This bumper covers the front half of a round floor robot, takes knocks of 0.11 J and moves 4 mm back to press two switches (datum: floor under the robot's centre, x ahead, z up, angles from the nose). It continues a body of radius 160 and height 75 whose shell ends at x −4.5, and even when pressed it clears the top plate (top at z 72.8, radius 147.7) and sensor faces at radius 152.5; it rides on tabs at z 24 that reach radius 153.3 at ±30°, and y ±154.6 at x 8 to 22. It carries a screwed-on strip under z 22, a rubber strip at z 26 to 30 within ±69°, and a 1.75 mm window at z 34 to 56 within ±77°, whose ends drop to z 27 beyond ±71.5°, for sensors at 0, ±17, ±35 and ±63°, z 47.5; the switch plungers end at x 98.5, y ±104, z 65.8, and we need 100,000 a year.

The part is a visible half ring that gets hit daily and has things glued to it, so it is moulded in ABS. The wall is 2.8 mm: the window's recess takes 1.8 and leaves 1.0 behind it, with openings in front of the sensors.

The top turns inward as a lip whose underside is 0.6 mm above the top plate, so it slides over the plate when pressed. Starting at x 0, the ends keep 0.5 mm from the shell after the 4 mm stroke.

Six lugs at radius 155.2 take the strip's screws. Short shoes stand 0.1 mm above the tabs and carry the bumper's weight, which keeps the lip off the plate. Two strikers reach back to 0.1 mm from the plungers, so the switches move at once.

The window's recess and the space under the lip cannot be pulled upward; each needs a slide in the mould.

The model, in build123d:

```python
"""Bumper."""

import math
from build123d import *

RADIUS, HEIGHT, WALL, DRAFT = 160, 75, 2, 0.6
LEAN = math.tan(math.radians(DRAFT))
SKIRT_Z = 24
CREASE_Z = 70.5
RIM_OUT, RIM_IN, PLATE_R = 156.3, 151, 148
DECK_Z = 68.8
PLATE_Z = DECK_Z + WALL
PLATE_TOP = PLATE_Z + WALL
PILOT = 2
BUMPER_Z = 22
BUMPER_WALL = 2.8
WINDOW_ANGLE, WINDOW_STEP_ANGLE, WINDOW_LOW, WINDOW_Z, WINDOW_TOP, WINDOW_T = 77, 71.5, 27, 34, 56, 1.7
BUFFER_ANGLE, BUFFER_Z, BUFFER_TOP = 69, 26, 30
LIP_GAP, TAB_PLAY, TAB_R, TAB_ANGLE = 0.6, 0.1, 153.3, 30  # room under the bumper's lip, and the chassis tabs on which it rides
LUG_R, LUG_TOP, LUG_ANGLES = 155.2, 29, (-72, -45, -15, 15, 45, 72)
PEG_X = 16.5
PEG_Y = 151.3
LOOK_Z = 47.5
LOOK_ANGLES = (0, 35, -35, 63, -63)
BEACON_ANGLES = (17, -17)
SWITCH_H = 6
PLUNGER_OUT = 6.5
SWITCH_Z = DECK_Z - SWITCH_H / 2
BUMP_X = 92
BUMP_Y = 104
SIDES = (1, -1)


def polar(r, angle):
    return r * math.cos(math.radians(angle)), r * math.sin(math.radians(angle))


def wall_r(z):
    """The radius of the body's drafted outer wall at that height."""
    return RADIUS - (z - BUMPER_Z) * LEAN


def outline(*corners, r=0):
    """A polygon; a corner's third number, or else r, rounds it."""
    with BuildSketch() as sketch:
        Polygon(*[c[:2] for c in corners], align=None)
        for c in corners:
            if radius := (c[2] if len(c) > 2 else r):
                fillet(sketch.vertices().sort_by_distance((c[0], c[1], 0))[0], radius)
    face = sketch.face()
    return face if face.normal_at().Z > 0 else -face


def rect(x0, x1, y0, y1, r=0):
    return outline((x0, y0), (x1, y0), (x1, y1), (x0, y1), r=r)


def centred(length, width, x=0, y=0, r=0):
    return rect(x - length / 2, x + length / 2, y - width / 2, y + width / 2, r)


def disc(d, x=0, y=0):
    return Face(Wire.make_circle(d / 2, Plane((x, y, 0))))


def discs(d, places):
    return [disc(d, *place) for place in places]


def both(face):
    """A sketch and its image on the other side of the centre line."""
    return [face, face.mirror(Plane.XZ)]


def prism(face, z0, z1, angle=DRAFT):
    """The sketch lies at z0 and narrows by the draft toward z1."""
    solid = Solid.extrude(face.face().moved(Pos(0, 0, z0)), (0, 0, z1 - z0))
    walls = [f for f in solid.faces() if abs(f.normal_at().Z) < 0.01]
    return solid.draft(walls, Plane((0, 0, z0), z_dir=(0, 0, z1 - z0)), angle) if angle else solid


def pad(faces, z0, z1, angle=DRAFT, on=Plane.XY, mode=Mode.ADD):
    """Extrudes one sketch or several, with draft, in the piece that is being built."""
    add([on.location * prism(f, z0, z1, angle) for f in (faces if isinstance(faces, list) else [faces])], mode=mode)


def pocket(faces, z0, z1, angle=DRAFT, on=Plane.XY):
    pad(faces, z0, z1, angle, on, Mode.SUBTRACT)


def bore(d, places, z0, z1, on=Plane.XY):
    pocket(discs(d, places), z0, z1, 0, on)


def turned(*corners, start=0, arc=360):
    """A solid of revolution about z, from its section in (radius, height)."""
    return Solid.revolve(Rot(0, 0, start) * Plane.XZ.location * outline(*corners), arc, Axis.Z)


def band(inside, outside, z0, z1, start, end):
    """A curved strip that follows the body's wall, between two offsets from it."""
    return turned((wall_r(z0) + inside, z0), (wall_r(z0) + outside, z0), (wall_r(z1) + outside, z1), (wall_r(z1) + inside, z1), start=start, arc=end - start)


def around(angles, *faces):
    """The sketches, turned about the body's axis to each angle."""
    return [Rot(0, 0, a) * face for a in angles for face in faces]


LUGS = [polar(LUG_R, a) for a in LUG_ANGLES]
RIM = [(wall_r(CREASE_Z), CREASE_Z, 1.5), (RIM_OUT, HEIGHT, 3), (RIM_IN, HEIGHT, 1)]

step_y = (wall_r(WINDOW_Z) - WINDOW_T - 0.1) * polar(1, WINDOW_STEP_ANGLE - 0.2)[1]
buffer_y = (RADIUS - 0.6) * polar(1, BUFFER_ANGLE + 0.2)[1]
with BuildPart() as bumper:
    add(turned((RADIUS, BUMPER_Z), *RIM, (PLATE_R + 0.3, HEIGHT - 0.9), (PLATE_R + 0.3, PLATE_TOP + LIP_GAP), (RIM_OUT - 1.3, PLATE_TOP + LIP_GAP - 0.25),
               (wall_r(CREASE_Z) - BUMPER_WALL, CREASE_Z - 0.7), (RADIUS - BUMPER_WALL, BUMPER_Z), start=-90, arc=180))
    # Recesses of the window and the buffer strip
    add(band(-WINDOW_T - 0.1, 1, WINDOW_LOW, WINDOW_TOP, -WINDOW_ANGLE, WINDOW_ANGLE) - prism(rect(0, 200, -step_y, step_y), 0, WINDOW_Z, 0), mode=Mode.SUBTRACT)
    add(band(-0.6, 1, BUFFER_Z, BUFFER_TOP, -80, 80) & prism(rect(0, 200, -buffer_y, buffer_y), 0, HEIGHT, 0), mode=Mode.SUBTRACT)
    # Openings for the sensors, lugs for the retaining strip, shoes that ride on the chassis tabs and strikers for the switches
    pocket([rect(polar(159, a - 4)[1], polar(159, a + 4)[1], LOOK_Z - 6, LOOK_Z + 6) for a in LOOK_ANGLES + BEACON_ANGLES], 30, 170, 0, Plane.YZ)
    pad([Rot(0, 0, a) * outline((LUG_R - 2.8, -2.8, 2.5), (RADIUS - 2.2, -2.8), (RADIUS - 2.2, 2.8), (LUG_R - 2.8, 2.8, 2.5)) for a in LUG_ANGLES], LUG_TOP, BUMPER_Z)
    bore(PILOT, LUGS, BUMPER_Z, LUG_TOP)
    pad([*around((TAB_ANGLE, -TAB_ANGLE), rect(TAB_R - 1.6, RADIUS - 2.2, -1.2, 1.2)), *both(rect(PEG_X + 2.4, PEG_X + 4.6, PEG_Y - 2, RADIUS - 3.4))], LUG_TOP, SKIRT_Z + TAB_PLAY)
    pad([centred(3.2, 4.4, s * BUMP_Y, SWITCH_Z) for s in SIDES], 119, BUMP_X + PLUNGER_OUT + 0.1, on=Plane.YZ)

result = bumper.part
```
